- Closes one end of a wall-mounted electrical box and forms that end of its sealing rim.
- Datum: end edge of the box's back, at mid-width on its outside face. Heights run towards the lid; "in" is into the box.
- Wrapper (back and sides, 1.5 mm steel DC01, 1.5 mm inside bend radius): 152.4 mm wide outside, with 3 mm outside radii at the back. From 103.7 mm high, each side steps in 4.5 mm over 6.4 mm. Their end edges stand at the datum, then step 4.5 mm in between 102.5 and 108.9 mm high.
- Lid gasket: 10 mm wide, centred 3.75 mm in. The rim meets it at 115 mm high, with about 0.25 N/mm (estimate).
- Lid skirt: inside face 3 mm out. Mounting flange: below height 0.
- Installers cut a 22.2 mm conduit hole on site.
- IP54; earth bond to the wrapper within 0.1 ohm.
- 2,400 a year.

The wall has to close the wrapper's end and bring a narrow rim to the middle of the gasket. It is laser-cut from 1.5 mm DC01 and folded, the same sheet and bend radius as the wrapper, so the same brake tools serve both.

Two 35 degree bends step the wall in by 4.5 mm. Left straight, the rim would lie 0 to 1.5 mm out, while the gasket ends 1.25 mm out. The step adds little stress: 0.25 N/mm x 4.5 mm / (1.5²/6 mm²) = 3 MPa.

The outline follows the wrapper's outside, including the 3 mm back corners, and the wall covers the wrapper's end edges. Along the sides the seam is dressed from outside. A continuous weld seals it and makes the earth bond; powder coat follows.

Below the step the wall is flat and has no holes, so the installer chooses where the conduit enters. Its outer face leaves 1.5 mm to the lid's skirt.

CAD program (CadQuery, mm):

```python
"""End wall, drawn in the box's place: the brief's datum is at (100.1, 0, 2), +X is out of the box and +Z towards the lid."""

from math import radians, tan
import cadquery as cq

WIDTH, LENGTH, TOP = 152.4, 203.2, 123
WALL = 1.5
PLATE = 2
BEND = 1.5
SHOULDER, NECK, NECK_ANGLE = 105.5, 4.5, 35
NECK_TOP = SHOULDER + NECK / tan(radians(NECK_ANGLE))
CEILING = TOP - PLATE
GASKET_T = 6
SQUEEZE = 2
RIM = CEILING - GASKET_T + SQUEEZE


def both_sides(line):
    return [(-u, z) for u, z in reversed(line)] + line


def necked(half, shift):
    """One side of a wall's outline, or one face of its section; it steps in at the shoulder."""
    return [(half, PLATE), (half, SHOULDER + shift), (half - NECK, NECK_TOP + shift), (half - NECK, RIM)]


MITRE = WALL / 2 * tan(radians(NECK_ANGLE / 2))
END_OUTLINE = both_sides(necked(WIDTH / 2, MITRE))
OUTSIDE = necked(LENGTH / 2, MITRE)
INSIDE = necked(LENGTH / 2 - WALL, -MITRE)

sheet = cq.Workplane("XZ").polyline(OUTSIDE + INSIDE[::-1]).close().extrude(WIDTH, both=True)
for (x, z), radius in [
    (OUTSIDE[1], BEND + WALL),
    (INSIDE[1], BEND),
    (OUTSIDE[2], BEND),
    (INSIDE[2], BEND + WALL),
]:
    sheet = sheet.edges("|Y").edges(cq.selectors.NearestToPointSelector((x, 0, z))).fillet(radius)

outline = (
    cq.Workplane("YZ")
    .polyline(END_OUTLINE)
    .close()
    .extrude(LENGTH, both=True)
    .edges("|X and <Z")
    .fillet(BEND + WALL)
)

result = sheet.intersect(outline)
```
